The foundry needs round openings in a robot's hollow iron arm to hold and clear its core. After machining they have to be closed.
- Opening: 90 across, in a flat wall 11 thick, with at least 70 of flat surface in every direction from its centre.
- Hoses and a power lead pass over it, the lowest 34 above the wall.
- The cover carries nothing, but must stand a knock and must not rattle as the arm moves.
- It must come off for a look inside.
- Dust and splashes.
- Two per arm, 2,000 a year.

With no load to carry, a flat disc does. I laser-cut it from 3 mm S235, with its screw holes in the same cut, and it needs no bending or machining. Steel of that thickness takes a knock over a 90 opening without a rib.

The disc is 136 across, so it overlaps the opening by 23 all round. Four M6 screws on a 114 circle stand 12 outside the opening's edge and 11 inside the disc's rim. The 11 mm wall is thick enough to thread directly, so there are no nuts to lose inside the arm. Four screws hold the rim down and keep it quiet, and the same four release it.

With its screw heads the cover stands 9 high, far below the hoses.

The model, in build123d:

```python
"""Arm cover."""

import math
from collections import namedtuple
from build123d import *

Ring = namedtuple("Ring", "m circle count start", defaults=[0])
CLEARANCE = {3: 3.4, 4: 4.5, 5: 5.5, 6: 6.6, 8: 9, 10: 11, 12: 13.5, 16: 17.5}
ARM_COVER_THICK, ARM_COVER_RIM, ARM_COVER_SCREWS = 3, 68, Ring(6, 114, 4, 45)
WAYS = {"+X": (1, 0, 0), "-X": (-1, 0, 0), "+Y": (0, 1, 0), "-Y": (0, -1, 0), "+Z": (0, 0, 1), "-Z": (0, 0, -1)}
UP = (Align.CENTER, Align.CENTER, Align.MIN)


def polar(radius, angle, about=(0, 0)):
    return about[0] + radius * math.cos(math.radians(angle)), about[1] + radius * math.sin(math.radians(angle))


def around(ring, about=(0, 0), turn=0):
    """The places of a ring of screws."""
    return [polar(ring.circle / 2, ring.start + turn + 360 * k / ring.count, about) for k in range(ring.count)]


def point(axis, level, at):
    """A point at that level of an axis; at holds its other two coordinates, in the order x, y, z."""
    k = "XYZ".index(axis)
    return Vector(*at[:k], level, *at[k:2])


def on(way, level, points=((0, 0),)):
    """Frames on a face that looks along way; their z points out of it."""
    across = (0, 1, 0) if way[1] == "X" else (1, 0, 0)
    return [Location(Plane(point(way[1], level, p), x_dir=across, z_dir=WAYS[way])) for p in points]


def tangents(circles):
    """For each circle of an outline: where the belt meets it, the middle of its arc, and where the belt leaves it."""
    normals = []
    for (u0, v0, r0), (u1, v1, r1) in zip(circles, circles[1:] + circles[:1]):
        normals.append(math.degrees(math.atan2(v1 - v0, u1 - u0) - math.acos((r0 - r1) / math.hypot(u1 - u0, v1 - v0))))
    arcs = []
    for k, (u, v, r) in enumerate(circles):
        sweep = (normals[k] - normals[k - 1]) % 360 - (360 if r < 0 else 0)
        arcs.append([polar(r, normals[k - 1] + sweep * share, (u, v)) for share in (0, 0.5, 1)])
    return arcs


def sketch(axis, level, outline):
    """A face across an axis, from one circle, a belt round several, or plain corners."""
    if len(outline) == 1:
        return Face(Wire.make_circle(outline[0][2], Plane(on("+" + axis, level, outline)[0])))
    if len(outline[0]) == 2:
        return Face(Wire.make_polygon([point(axis, level, p) for p in outline]))
    arcs = [[point(axis, level, p) for p in arc] for arc in tangents(outline)]
    with BuildLine() as belt:
        for arc, following in zip(arcs, arcs[1:] + arcs[:1]):
            ThreePointArc(*arc)
            Line(arc[2], following[0])
    return Face(belt.wire())


def revolved(profile):
    """A body of revolution about z from its corners (radius, z)."""
    with BuildPart() as body:
        revolve(sketch("Y", 0, profile), Axis.Z)
    return body.part


def put(shape, places, mode=Mode.ADD):
    add([shape.moved(place) for place in places], mode=mode)


def bore(places, d, depth, lead=0, above=0):
    """Flat-bottomed holes, with a lead-in at the face, or cleared for some way above it."""
    mouth = [(d / 2, -lead), (d / 2 + lead, 0), (0, 0)] if lead else [(d / 2, above), (0, above)]
    put(revolved([(0, -depth), (d / 2, -depth), *mouth]), places, Mode.SUBTRACT)


with BuildPart() as cover:
    Cylinder(ARM_COVER_RIM, ARM_COVER_THICK, align=UP)
    bore(on("+Z", ARM_COVER_THICK, around(ARM_COVER_SCREWS)), CLEARANCE[6], ARM_COVER_THICK)

result = cover.part
```
